Below a flat cover, an open impeller 52 mm across turns with its vanes reaching 12.5 mm down; this part forms the chamber round it and lets liquid in from underneath. It is held against the cover by M4 screws on a 36 mm radius at 75°, 195° and 315°, must stay within 43 mm of the shaft, and has a heater's turns starting 20 mm below the cover's face. Besides feeding an outlet in the cover at up to 0.2 bar, the pump should stir a working space on its -y side, through a gap between cooling tubes from the cover's level to 23 mm below it, and keep liquid moving over the heater; the liquid is water, glycol or silicone oil up to 200 °C, and 2,000 pumps a year are made.

A round cup with a flange suits spinning: one mandrel, no weld, and a cheap tool for 2,000 a year. The sheet is 0.91 mm 304 stainless, with bends rounded so that it can follow the mandrel.

Inside, the cup is 58 mm across and 14 mm deep. That leaves 3 mm round the impeller and 1.5 mm under its vanes, so spun tolerances and a slightly wandering shaft don't make it rub. The underside ends 5 mm above the heater, which lets liquid reach the 20 mm eye in the floor. The flange is 84 mm across and takes the three screws.

Stirring needs no second impeller. A 7 mm hole in the wall, facing -y and 7 mm below the cover, sends a jet through the gap between the cooling tubes. Two 3.5 mm holes in the floor wash the heater. They are kept small because whatever they pass is lost to the outlet. All are drilled after spinning.

The part in build123d (millimetres):

```python
"""Pump casing. The inside of its floor is z = 0."""

import math
from build123d import *

THIN = 0.91
PUMP_D = 84
CASING_D = 58
CASING_H = 14
EYE_D = 20
JET_D, WASH_D, WASH_HOLES = 7, 3.5, [(-17, -17), (-17, 17)]  # one jet stirs the working space, two sweep the heater
POSTS = [(36 * math.cos(math.radians(a)), 36 * math.sin(math.radians(a))) for a in (75, 195, 315)]
CUT = Mode.SUBTRACT


def facing(x, y, z, way):
    """A place whose z points along way."""
    turn = {"+x": (0, 90, 0), "-x": (0, -90, 0), "+y": (-90, 0, 0), "-y": (90, 0, 0), "+z": (0, 0, 0), "-z": (180, 0, 0)}
    return Location((x, y, z), turn[way])


def holes(places, d, depth):
    with Locations(*places):
        Cylinder(d / 2, 2 * depth, mode=CUT)


r = (CASING_D + THIN) / 2
with BuildPart() as casing:
    with BuildSketch(Plane.XZ):
        with BuildLine():
            FilletPolyline((EYE_D / 2, -THIN / 2), (r, -THIN / 2), (r, CASING_H - THIN / 2), (PUMP_D / 2, CASING_H - THIN / 2), radius=2.5 * THIN)
        trace(line_width=THIN)
    revolve(axis=Axis.Z)
    holes([(x, y, CASING_H) for x, y in POSTS], 4.5, 2)
    holes([facing(0, -r, CASING_H / 2, "+y")], JET_D, 2)
    holes(WASH_HOLES, WASH_D, 2)

result = casing.part
```
